- One of two rods on which a sprung centring bar hangs from a needle head and slides up as the head dives.
- Datum: the head's top face; Z up.
- Guide: a ball bush for a 10 mm shaft, its top at Z 29.
- Centring bar: hangs with its top face at Z -108. It has a seat 10.03 across and 8 deep there, and a 5.5 hole through the 4 mm below.
- A cap with an M5 stud 8 long closes the top end. It rests on the bush when the bar hangs.
- A coil spring, 11 inside, surrounds the rod below the head.
- Motion: 48 mm each cycle, 67 possible.
- Load: about 5 N along the rod, while the bar hangs.
- Light splashes; 120 a year.

Balls run directly on this surface, so it has to be hard and ground. Bought 10 mm hardened shafting already is, and it only needs cutting to length and work on its ends. Its skin is too hard for an ordinary saw, so it is cut with an abrasive wheel and its chamfers are ground. A soft turned rod would be marked by the balls.

The length follows from the hanging position. The lower end stands on the seat's floor at Z -116 and the upper end is level with the bush's top at Z 29, which makes 145. The cap then lands on the bush exactly when the bar is at its height.

Both ends are tapped M5, 10 deep, in the softer core. The top takes the cap's 8 mm stud. The bottom takes a screw through the bar, which pulls the rod onto its seat. At 5 N the threads are hardly loaded. The 0.5 chamfers lead the rod into the bush and the seat. The plain 10 mm shank leaves 0.5 all round inside the spring.

The part in build123d (millimetres):

```python
"""Spring rod. Its lower end is at z = 0 here, which is Z -116 from the head's top face."""

from build123d import *

PITCH = {3: 0.5, 4: 0.7, 5: 0.8, 6: 1}  # ISO 261 coarse threads
EDGE = 0.5  # edge breaks and lead-ins
ROD_D = 10
SPRING_ROD_L = 145
SPRING_ROD_TAP = 10
LOW = (Align.CENTER, Align.CENTER, Align.MIN)


def down(x, y, z):
    return Location((x, y, z), (180, 0, 0))


def core_depth(d, depth):
    """A blind thread's core hole goes three pitches deeper than the thread."""
    return depth + 3 * PITCH[d]


def tapped_hole(d, depth):
    Hole(d / 2, depth)
    Hole((d - PITCH[d]) / 2, core_depth(d, depth))


d = ROD_D
length = SPRING_ROD_L
thread = 5
depth = SPRING_ROD_TAP

with BuildPart() as rod:
    Cylinder(d / 2, length, align=LOW)
    chamfer(rod.edges().filter_by(GeomType.CIRCLE), EDGE)
    with Locations(down(0, 0, 0), (0, 0, length)):
        tapped_hole(thread, depth)

result = rod.part
```
